Two rows of 2 mm balls make a U-turn inside the end cap of a small carriage. The cap gives the outer wall of both turns; design the one piece that gives the inner walls. It is clamped between cap and block.

Measure from the block's end face, the rail's mid-plane and the bed. Each turn has a radius of 1.6 mm about a point in the end face, 6.45 out and 4.11 high, and its plane slopes down outward by 14°. The cap is 19.6 wide and reaches from 2 to 9.7 high; it will be recessed to suit your piece. Its two pins, 1.5 mm at the root, stand at 8.2 out, 8.2 high, and M1.6 screws pass at 5 out, 8.2 high. An open grease channel in the cap, along height 8.2 and down to each turn, needs a cover. The rail, 9 x 6.5 mm, passes below.

Balls run at 1 m/s, at up to 80 °C. Quantity: 400,000 a year.

One moulding does both jobs: a plate that closes the grease channel, and two posts that guide the balls. Glass-filled nylon stands the light rubbing, since turning a ball at 1 m/s takes only 0.033 g x (1 m/s)² / 1.6 mm = 0.02 N.

The plate is 1 mm thick and fills the cap's outline above 6.5 mm. Below it hang two half-round posts of 0.98 mm radius, down to 2.6 mm. A groove of 2.3 mm diameter runs round each post along the sloping turn, which gives a ball 0.3 mm of room. It leaves the post 0.45 mm deep at its waist.

The posts are half-round with their flats in the end face, so the piece pulls from the mould along the rail without undercuts. The gate sits at the top edge, away from the balls. Holes of 1.5 mm fit snugly on the roots of the cap's pins, and holes of 1.7 mm clear the screws. The plate stays 0.25 mm clear of the rail's top.

The model, in FreeCAD:

```python
"""Return guide. A plate that covers the oilway and carries the inner wall of both turns; x = 0 lies against the block."""

import math

import FreeCAD as App
import Part
from FreeCAD import Vector

RAIL_W, RAIL_H, RAIL_CHAMFER = 9, 6.5, 0.5
BALL_Y, BALL_Z = 4.9, 4.5  # the ball row beside the rail, where each turn begins
TURN_R = 1.6
TURN_D = 2.3
LOOP_SLOPE = 14
TURN_Y = BALL_Y + TURN_R * math.cos(math.radians(LOOP_SLOPE))
TURN_Z = BALL_Z - TURN_R * math.sin(math.radians(LOOP_SLOPE))
PIN_HOLE_D = 1.5
PIN_SPAN = 16.4
CAP_W = 19.6
CAP_TOP = 9.7
CAP_CHAMFER = 0.4
INNER_RAIL_GAP = 0.25
NEST_GAP = 0.02
PLATE_T, PLATE_BOTTOM = 1, 6.5
GUIDE_R, GUIDE_BOTTOM = PLATE_T - NEST_GAP, 2.6
OIL_Z = 8.2
SCREW_SPAN = 10
SCREW_Z = OIL_Z
SCREW_HOLE_D = 1.7

X, Y, Z = Vector(1, 0, 0), Vector(0, 1, 0), Vector(0, 0, 1)


def chamfered_block(width, bottom, top, chamfer):
    """A block as thick as the plate, centred on the rail, with its two top corners chamfered."""
    w = width / 2
    outline = [
        (-w, bottom),
        (w, bottom),
        (w, top - chamfer),
        (w - chamfer, top),
        (-w + chamfer, top),
        (-w, top - chamfer),
        (-w, bottom),
    ]
    wire = Part.makePolygon([Vector(0, y, z) for y, z in outline])
    return Part.Face(wire).extrude(X * PLATE_T)


def rail_opening(gap):
    """The rail's outline, wider by a gap."""
    chamfer = RAIL_CHAMFER + (2 - math.sqrt(2)) * gap
    return chamfered_block(RAIL_W + 2 * gap, 0, RAIL_H + gap, chamfer)


def pair(span, height, diameter):
    """Two holes through the plate, one on each side of the rail."""
    return [
        Part.makeCylinder(diameter / 2, PLATE_T + 2, Vector(-1, y, height), X)
        for y in (-span / 2, span / 2)
    ]


# Half a post, hollowed by the turn
post = Part.makeCylinder(GUIDE_R, PLATE_BOTTOM - GUIDE_BOTTOM, Vector(0, 0, 0), Z, 180)
post.Placement = App.Placement(Vector(0, TURN_Y, GUIDE_BOTTOM), App.Rotation(Z, -90))
turn = Part.makeTorus(TURN_R, TURN_D / 2)
turn.Placement = App.Placement(
    Vector(0, TURN_Y, TURN_Z),
    App.Rotation(X, -LOOP_SLOPE) * App.Rotation(Z, 180),  # the seam lies on the block's side
)
post = post.cut(turn)

plate = chamfered_block(CAP_W, PLATE_BOTTOM, CAP_TOP, CAP_CHAMFER)
plate = plate.cut(rail_opening(INNER_RAIL_GAP))
for hole in pair(SCREW_SPAN, SCREW_Z, SCREW_HOLE_D) + pair(PIN_SPAN, SCREW_Z, PIN_HOLE_D):
    plate = plate.cut(hole)

guide = plate.multiFuse([post, post.mirror(Vector(0, 0, 0), Y)]).removeSplitter()

result = guide
Part.show(result)
```
